Under the drone hangs a rack with camera and battery, 6.8 kg in all, on four soft dampers. We need the piece that joins each damper to the airframe: four per aircraft, 16,000 a year.

The airframe offers a level tube of 12 mm outside diameter and 1 mm wall. Let its axis be y, with y = 0 opposite the damper. The damper's axis is upright, 26 mm outboard of the tube. Its top, where your part sits, is level and 26 mm below the tube's axis. An M3 screw comes down through your part into the damper, with a 5.5 mm head that needs a key from above. The tube ends at y = 32. Another fitting, a ring 16.6 mm across, has its fixed place on it from y = -14.5 to -3.5; it can be slid on together with your part. At y = -9 the ring carries a 7 mm screw boss, level with the tube's axis, that reaches 15 mm outboard, and from that level upward a 3 mm plate that reaches 36.5 mm outboard. You may drill the tube crosswise up to 3.2 mm.

The load is 17 N straight down in hover. The part must not swing round the tube or slide along it.

The other fitting on the tube blocks the direct place, so the strut straddles it: two eyes at y = ±22 and limbs that meet in a V over the damper. The eyes are about 8 mm long, which leaves 3 mm to the fitting and ends short of the tube's end. The limb beside the fitting comes closer, to about 0.6 mm from the ring's edge; that clears, as both are fixed on the tube, but leaves no room to thicken the limb inward.

Equal offsets of 26 mm put the V at 45°. The foot is turned back to level, 4 mm thick, with a 3.2 mm hole and open room above for the screw's head and the key.

17 N at 26 mm would turn the strut round the tube with 0.44 N·m. An M3 cross screw through each eye and the tube stops that, with about 18 N on each side of the tube, and also fixes the strut lengthwise.

It is die cast in A380, parted in the plane of the V, with the limbs drafted 2.5°. At roughly 7 x 6.5 mm they see only about 5 MPa. The eyes are reamed in line to 12.1 mm so that both slide on together, with the other fitting between them.

The model, in CadQuery:

```python
"""Rack strut. V strut from the lower rail, which runs along y, to a rack damper; the V lies in the plane z = 0."""

import math
import cadquery as cq


def sin(degrees):
    return math.sin(math.radians(degrees))


def tan(degrees):
    return math.tan(math.radians(degrees))


CAST_DRAFT = 1.5
CORE_DRAFT = 2.5
M3 = 3
M3_CLEAR = 3.2
SLIP = 0.05
PLATE_T = 2
RAIL_D = 12
RAIL_X = 83
LOWER_RAIL_Z = 362
CLAMP_TOP = 8.5
RING_R = 8.3
STRUT_SPREAD = 22
STRUT_RING_L = 8
STRUT_T = 6.5
STRUT_W = 7
STRUT_FOOT_T = 4
RACK_Z = 322
RACK_PLATE_Z = RACK_Z + CLAMP_TOP
DAMPER_X = 109
DAMPER_HEAD = 3.5
STRUT_FOOT_Z = RACK_PLATE_Z + PLATE_T + DAMPER_HEAD
STRUT_SLOPE = 45
RAIL_SCREW_SEAT = 8.6
RAIL_BOSS_R = 3.5
STRUT_BOSS_END = 11.5

STRUT_DROP, STRUT_REACH = LOWER_RAIL_Z - STRUT_FOOT_Z, DAMPER_X - RAIL_X


def strut_level(body):
    """Turn a body from the frame's axes to those of the strut."""
    return body.rotate((0, 0, 0), (0, 1, 0), -STRUT_SLOPE)


def turned(corners):
    """A polygon of (x, y), revolved about the y axis."""
    return cq.Workplane("XY").polyline(corners).close().revolve(360, (0, 0, 0), (0, 1, 0))


def strut_eye(side, machined, reach=5):
    """The bore of one eye, as reamed or as cast."""
    bore = RAIL_D / 2 + SLIP
    inner, outer = (bore, bore) if machined else (bore - 0.7, bore - 0.7 + (7 + reach) * tan(CORE_DRAFT))
    return turned([
        (0, side * (STRUT_SPREAD - 7)),
        (inner, side * (STRUT_SPREAD - 7)),
        (outer, side * (STRUT_SPREAD + reach)),
        (0, side * (STRUT_SPREAD + reach)),
    ])


machined = True

apex, w = STRUT_DROP / sin(STRUT_SLOPE) - 8, STRUT_W / 2
strut = cq.Workplane("XY")
for s in (-1, 1):
    upper = (
        cq.Workplane("XY")
        .polyline([
            (3, s * (STRUT_SPREAD - w)),
            (3, s * (STRUT_SPREAD + w)),
            (7, s * (STRUT_SPREAD + w)),
            (apex, s * (w + 2.5)),
            (apex + 13, s * (w + 2.5)),
            (apex + 13, -s),
            (apex - 3.5, -s),
            (7, s * (STRUT_SPREAD - w - 2)),
        ])
        .close()
        .extrude(STRUT_T / 2, taper=CORE_DRAFT)
    )
    limb = upper.mirror("XY")
    if s < 0:
        limb = limb.union(upper)
    y, h = s * STRUT_SPREAD, STRUT_RING_L / 2
    ring = turned([(0, y - h - 0.6), (RING_R, y - h), (RING_R, y + h), (0, y + h + 0.6)])
    centre, boss_end = cq.Vector(0, y, 0), cq.Vector(0, y, -STRUT_BOSS_END)
    strut = (
        strut.union(limb)
        .union(ring)
        .union(cq.Solid.makeCone(RAIL_BOSS_R + 0.2, RAIL_BOSS_R - 0.3, RAIL_SCREW_SEAT, centre))
        .union(cq.Solid.makeCone(RAIL_BOSS_R - 0.4, RAIL_BOSS_R + 0.2, STRUT_BOSS_END, boss_end))
    )
    if machined:
        strut = strut.cut(cq.Solid.makeCylinder(M3_CLEAR / 2, RAIL_SCREW_SEAT, centre))
        strut = strut.cut(cq.Solid.makeCylinder(M3 / 2, STRUT_BOSS_END, boss_end))

foot_outline = (
    cq.Sketch()
    .polygon([
        (STRUT_REACH - 4, -5.6),
        (STRUT_REACH + 6, -4.6),
        (STRUT_REACH + 6, 4.6),
        (STRUT_REACH - 4, 5.6),
        (STRUT_REACH - 4, -5.6),
    ])
    .vertices(">X")
    .fillet(4)
)
foot = (
    cq.Workplane("XY", origin=(0, 0, -STRUT_DROP))
    .placeSketch(foot_outline)
    .extrude(STRUT_FOOT_T, taper=CAST_DRAFT)
)
below = cq.Workplane("XY", origin=(STRUT_REACH, 0, -STRUT_DROP - 20)).box(60, 60, 20, centered=(True, True, False))
head_room = cq.Workplane(obj=cq.Solid.makeCone(3, 4, 12, cq.Vector(STRUT_REACH, 0, -STRUT_DROP + STRUT_FOOT_T)))
strut = strut.union(strut_level(foot)).cut(strut_level(below)).cut(strut_level(head_room))
if machined:
    screw = cq.Workplane("XY", origin=(STRUT_REACH, 0, -STRUT_DROP)).circle(M3_CLEAR / 2).extrude(60, both=True)
    strut = strut.cut(strut_level(screw))

for s in (-1, 1):
    strut = strut.cut(strut_eye(s, machined))

result = strut
```
